- Weatherproof tube for a thermal camera, clamped to one end of a tilt shaft.
- Datum: the tilt axis (x) at the tube's middle; the head lies toward +x, y is forward, z up, in mm.
- A clamp arm bears at x 58: M4 at (y, z) (±27, -5) and (±27, -19). It passes up to 20 N m.
- The shaft enters too: 25 in diameter to x 49, then 21.4 to x 42, with an O-ring there. Leads leave its 16 bore.
- Sealed caps at y ±119: M3 at (x, z) (±46.5, 26) and (±43, -36).
- Camera: 52 wide, z -30 to 28, y 15 to 105, with a 40 mm lens to y 118. Its support's tail stands at z -52, with an M3 screw from below at y 11.5.
- Above: sunshield of 59.5 inner radius, M3 at y ±86 and ±100.
- Below: microphone foot, M4 at y 2 and 105; M12 gland at y -24.
- 60 a year.

A constant section suits an extruded 6063-T6 profile, sawn to 238 mm: round above with a 58 mm radius, two chamfers and a flat below for the microphone. The wall is 3 mm, with ribs only where something is screwed on.

The rib toward the head is 19 mm thick and 42 mm high. It takes the arm's four screws, which see 20 / (4 · 0.028) = 180 N each. It also holds the shaft's socket: 25 mm wide for 9.5 mm, then 21.5 mm for the O-ring down to 16 mm, with a 0.6 mm lead-in. A 16 mm hole lets the leads through the last 3 mm.

The floor rib rises to z -52 to meet the camera's support. A narrow land on top stands 1.5 mm proud and seats the sunshield, which leaves an air gap beside it. The screw holes for sunshield, microphone and support run right through into the tube, so the screws of the first two go in with a thread locker that also seals, and the support's, whose 4 mm hole has no thread, with sealant under its head. Ends, socket and the seat of the support's screw are milled, the other holes drilled in a jig, and the tube is powder-coated with its socket and threads masked: a coat of 0.08 mm would take 0.16 mm off the socket, where the shaft's end has only 0.1 mm of play.

The model, in FreeCAD:

```python
"""Right barrel."""

import math
import FreeCAD as App
import Part
from FreeCAD import Vector


def grid(u, v, centre=(0, 0)):
    """Four points, u and v to each side of a centre."""
    return [(centre[0] + i * u, centre[1] + j * v) for i in (1, -1) for j in (-1, 1)]


def both_sides(half):
    """Corners or points of one half, completed by their mirror image."""
    return [*half, *[(-c[0], *c[1:]) for c in reversed(half) if c[0]]]


PITCH = {2.5: 0.45, 3: 0.5, 4: 0.7, 5: 0.8, 6: 1, 8: 1.25, 12: 1.75}
WALL = 3
SHAFT_END = 105
SHAFT_BORE = 16
SOCKET_R = 10.75
BARREL_X = 147
TUBE_R = 58
CAP_R = 62
TUBE_Y = 119
CAP_SCREWS = both_sides([(46.5, 26), (43, -36)])
ARM_SCREWS = grid(27, 7, (0, -12))
SOCKET_DEPTH = SHAFT_END - BARREL_X + TUBE_R
SOCKET_STEP = 9.5
SOCKET_LEAD = 0.6
BARREL_RIB = 19
SHIELD_R = 59.5
SHIELD_SCREW_Y = (-100, -86, 86, 100)
LAMP_SCREW_Y = (2, 105)
GLAND_Y = -24
FLOOR_RIB_Z = -52
TAIL_SCREW_Y = 11.5
TAIL_HOLE = 4
TAIL_SINK = (7, 2)


def figure(corners, inset=0):
    """A bar as long as the tube through corners (x, z, radius), drawn inset smaller all round."""
    points = [Vector(c[0], -TUBE_Y, c[1]) for c in corners]
    turns = []
    for k, corner in enumerate(corners):
        come = (points[k] - points[k - 1]).normalize()
        go = (points[(k + 1) % len(points)] - points[k]).normalize()
        half = come.getAngle(go) / 2
        r = max(corner[2] - inset, 0)
        tip = points[k] + (Vector(-come.z, 0, come.x) - come * math.tan(half)) * inset
        run = r * math.tan(half)
        middle = tip + (go - come).normalize() * (r / math.cos(half) - r)
        turns.append((tip - come * run, middle, tip + go * run))
    edges = []
    for k, (start, middle, end) in enumerate(turns):
        if (start - turns[k - 1][2]).Length > 1e-6:
            edges.append(Part.LineSegment(turns[k - 1][2], start).toShape())
        if (end - start).Length > 1e-6:
            edges.append(Part.Arc(start, middle, end).toShape())
    return Part.Face(Part.Wire(edges)).extrude(Vector(0, 2 * TUBE_Y, 0))


def pad(w, h, r, x, z):
    """A bar as long as the tube, with corner radius r."""
    return figure([(x - w / 2, z - h / 2, r), (x + w / 2, z - h / 2, r),
                   (x + w / 2, z + h / 2, r), (x - w / 2, z + h / 2, r)])


def screw_boss(u, v):
    """Round towards the room, square into the wall."""
    inner, outer = u - math.copysign(4, u), u + math.copysign(8, u)
    return figure([(inner, v - 4, 4), (outer, v - 4, 0), (outer, v + 4, 0), (inner, v + 4, 4)])


def holes(d, at, way, depth):
    return [Part.makeCylinder(d / 2, depth, p, way) for p in at]


def tapped(d, at, way, depth):
    """Blind threads; the drill goes two pitches further."""
    return holes(d, at, way, depth) + holes(round(d - PITCH[d], 2), at, way, depth + 2 * PITCH[d])


def barrel_outline(r):
    """Round above, with two chamfers and a flat below."""
    return figure(both_sides([(36, -CAP_R, 8), (CAP_R, -33, 10), (CAP_R, CAP_R, CAP_R)]), CAP_R - r)


def tube_section(hand):
    """One profile serves both barrels, turned end for end; its thick rib faces the head."""
    rib_h = 2 * (TUBE_R + FLOOR_RIB_Z)
    room = barrel_outline(TUBE_R - WALL).cut(
        [screw_boss(u, v) for u, v in CAP_SCREWS]
        + [pad(2 * BARREL_RIB, 42, 4, -hand * TUBE_R, -5),
           pad(22, rib_h, 2.5, 0, -TUBE_R),
           pad(22, rib_h, 2.5, 0, TUBE_R)])
    # the sunshield's seat
    seat = Part.makeCylinder(SHIELD_R, 2 * TUBE_Y, Vector(0, -TUBE_Y, 0), Vector(0, 1, 0))
    seat = seat.common(Part.makeBox(12, 2 * TUBE_Y, 10, Vector(-6, -TUBE_Y, TUBE_R - 5)))
    return barrel_outline(TUBE_R).fuse(seat).removeSplitter().cut(room)


hand = -1
inward = Vector(hand, 0, 0)
up = Vector(0, 0, 1)
down = Vector(0, 0, -1)

tube = tube_section(hand)

for way in (1, -1):
    at = [Vector(x, -way * TUBE_Y, z) for x, z in CAP_SCREWS]
    tube = tube.cut(tapped(3, at, Vector(0, way, 0), 9))
tube = tube.cut(tapped(4, [Vector(-hand * TUBE_R, y, z) for y, z in ARM_SCREWS], inward, 11))

profile = [(0, 0), (12.5, 0), (12.5, SOCKET_STEP), (SOCKET_R + SOCKET_LEAD, SOCKET_STEP),
           (SOCKET_R, SOCKET_STEP + SOCKET_LEAD), (SOCKET_R, SOCKET_DEPTH), (0, SOCKET_DEPTH), (0, 0)]
socket = Part.Face(Part.makePolygon([Vector(hand * (h - TUBE_R), r, 0) for r, h in profile]))
tube = tube.cut(socket.revolve(Vector(0, 0, 0), Vector(1, 0, 0), 360))
tube = tube.cut(holes(SHAFT_BORE, [Vector(-hand * TUBE_R, 0, 0)], inward, BARREL_RIB))

tube = tube.cut(holes(3, [Vector(0, y, SHIELD_R) for y in SHIELD_SCREW_Y], down, 10))
tube = tube.cut(holes(4, [Vector(0, y, -TUBE_R) for y in LAMP_SCREW_Y], up, 8))
for d, depth in ((TAIL_HOLE, 8), TAIL_SINK):
    tube = tube.cut(holes(d, [Vector(0, TAIL_SCREW_Y, -TUBE_R)], up, depth))
tube = tube.cut(holes(12, [Vector(0, GLAND_Y, -TUBE_R)], up, 8))  # M12 x 1.5 gland

result = tube.removeSplitter()
Part.show(result)
```
